Eight parallel wires like this form the floor and two opposite walls of a storage basket that holds 5 kg of fruit or tins. A second set of eight crosses beneath them.

Requirements, measured from the centre of the basket's rim:
- The rim is a 13 mm tube with its centre line 163.5 mm to either side. The wire hangs from the tube's underside at both ends.
- The crossing wires lie at 16.5, 49.5, 82.5 and 115.5 mm to either side, with their tops 89.5 mm below the rim's centre. The wire must touch all eight on the flat.
- Empty baskets must nest in steps of 20 mm or less.
- Its share of the load is 3.1 N, spread along the floor, with at most 5 mm of sag.
- 1.6 million a year, for a damp kitchen.

At this number the wire should come straight off a coil with simple bends. It is 2.5 mm low-carbon steel, which resistance welds well at the crossings and under the rim, and it is plated with the finished basket.

It is a flared U. The floor part stays flat to 117 mm either side, just past the last crossing at 115.5 mm. The walls lean 25 degrees from upright, so the next basket slides in until its wire ends rest on the rim below, a step of 15.5 mm.

Each end turns level and runs 4 mm past the rim's centre line, which gives the weld a full crossing. All four bends have a 6 mm centre-line radius.

Over a 242 mm floor, 3.1 N gives 1.4 mm of sag, so there is room for uneven loads.

The part in CadQuery (millimetres):

```python
"""Long wire."""

from math import cos, radians, sin, tan
import cadquery as cq

RIM_D = 13
RIM_X = 163.5
BASKET_DEPTH, WALL_SLOPE = 92, 25
WIRE_D, WIRE_BEND_R = 2.5, 6
SET_DOWN = 0.04
WIRE_KNEE, WIRE_TAIL = 5, 4  # each end runs under the rim, across its centre line

depth = BASKET_DEPTH - WIRE_D + SET_DOWN
top, bottom = SET_DOWN - (RIM_D + WIRE_D) / 2, -depth + WIRE_D / 2
knee = RIM_X - WIRE_KNEE
heel = knee - (top - bottom) * tan(radians(WALL_SLOPE))
end = RIM_X + WIRE_TAIL

# each bend starts and ends this far from its corner
setback = WIRE_BEND_R * tan(radians(90 - WALL_SLOPE) / 2)
dx = setback * sin(radians(WALL_SLOPE))
dz = setback * cos(radians(WALL_SLOPE))

# A flared U below the rim's centre plane, with a tail under the rim at each end.
path = (
    cq.Workplane("XZ")
    .moveTo(-end, top)
    .lineTo(-knee - setback, top)
    .tangentArcPoint((-knee + dx, top - dz), relative=False)
    .lineTo(-heel - dx, bottom + dz)
    .tangentArcPoint((-heel + setback, bottom), relative=False)
    .lineTo(heel - setback, bottom)
    .tangentArcPoint((heel + dx, bottom + dz), relative=False)
    .lineTo(knee - dx, top - dz)
    .tangentArcPoint((knee + setback, top), relative=False)
    .lineTo(end, top)
    .wire()
)

result = cq.Workplane("YZ", origin=(-end, 0, top)).circle(WIRE_D / 2).sweep(path)
```
